A crawler robot rests on small wheels that run inside its rubber tracks, a pair on each axle, one on either side of an 8 mm aluminium plate. We need the axle, 1,600 a year.

The plate has a reamed 12 mm hole, and the axle must stay fixed in it. Each plastic wheel has a 12 mm bore, is 43.5 mm long, turns freely at up to 200 rpm and must come off for replacement. On one side another plate stands 53 mm from the middle of the first. Crossing a step, a single axle can carry half the robot, 255 N, and all of that may land on one wheel. Water and grit reach everything, and nobody will grease it.

With no grease and constant wet, the axle is stainless 303, turned from bar, and the plastic wheels run straight on it.

The middle 8 mm is 12.04 mm in diameter and presses into the plate's hole. Both journals are 11.8 mm: small enough to pass through that hole when the axle is pressed in, and 0.2 mm loose in the wheels.

For strength I put 255 N on one wheel. Its middle is 22.25 mm from the plate's face, so bending is 5.7 N·m and the stress 35 MPa (5,670 / 161 mm³), low for this steel.

Grooves 1.3 mm wide and 9 mm in diameter take clips at each end, set so that a wheel has a little end play. They come off with pliers. At 104 mm long, the axle leaves 2.4 mm of metal outside each groove and 1 mm to the neighbouring plate.

CAD program (build123d, mm):

```python
"""Road axle."""

from build123d import *

EDGE = 0.5  # lead-in chamfer
BOGIE_T = 8
WHEEL_W = 43.5
WHEEL_BORE = 12
WHEEL_Y = BOGIE_T / 2 + 0.5
ROAD_AXLE_L, ROAD_JOURNAL, ROAD_SEAT, E_GROOVE = 104, 11.8, 12.04, (9, 1.3)
E_CLIP_Y = WHEEL_Y + WHEEL_W + 0.25


def turned(profile):
    """Revolves a half section of (radius, z) corners about Z."""
    revolve(Plane.XZ * Face(Wire.make_polygon(profile)), Axis.Z)


def shaft(steps, start):
    """Half section of a shaft from its steps (diameter, end), with a chamfer at both ends and at each rise."""
    corners, z = [(0, start)], start
    for k, (d, end) in enumerate(steps):
        before, after = steps[k - 1][0] if k else 0, steps[k + 1][0] if k + 1 < len(steps) else 0
        corners += [(max(d / 2 - EDGE, before / 2), z), (d / 2, z + EDGE)] if d > before else [(d / 2, z)]
        corners += [(d / 2, end - EDGE), (max(d / 2 - EDGE, after / 2), end)] if d > after else [(d / 2, end)]
        z = end
    return list(dict.fromkeys(corners + [(0, z)]))


def groove(outside, floor, start, width):
    revolve(Plane.XZ * Face(Wire.make_polygon([(floor / 2, start), (outside, start), (outside, start + width), (floor / 2, start + width)])), Axis.Z, mode=Mode.SUBTRACT)


ROAD_AXLE = shaft([(ROAD_JOURNAL, -BOGIE_T / 2), (ROAD_SEAT, BOGIE_T / 2), (ROAD_JOURNAL, ROAD_AXLE_L / 2)], -ROAD_AXLE_L / 2)

with BuildPart() as axle:
    turned(ROAD_AXLE)
    for start in (E_CLIP_Y, -E_CLIP_Y - E_GROOVE[1]):
        groove(WHEEL_BORE, E_GROOVE[0], start, E_GROOVE[1])

result = axle.part
```
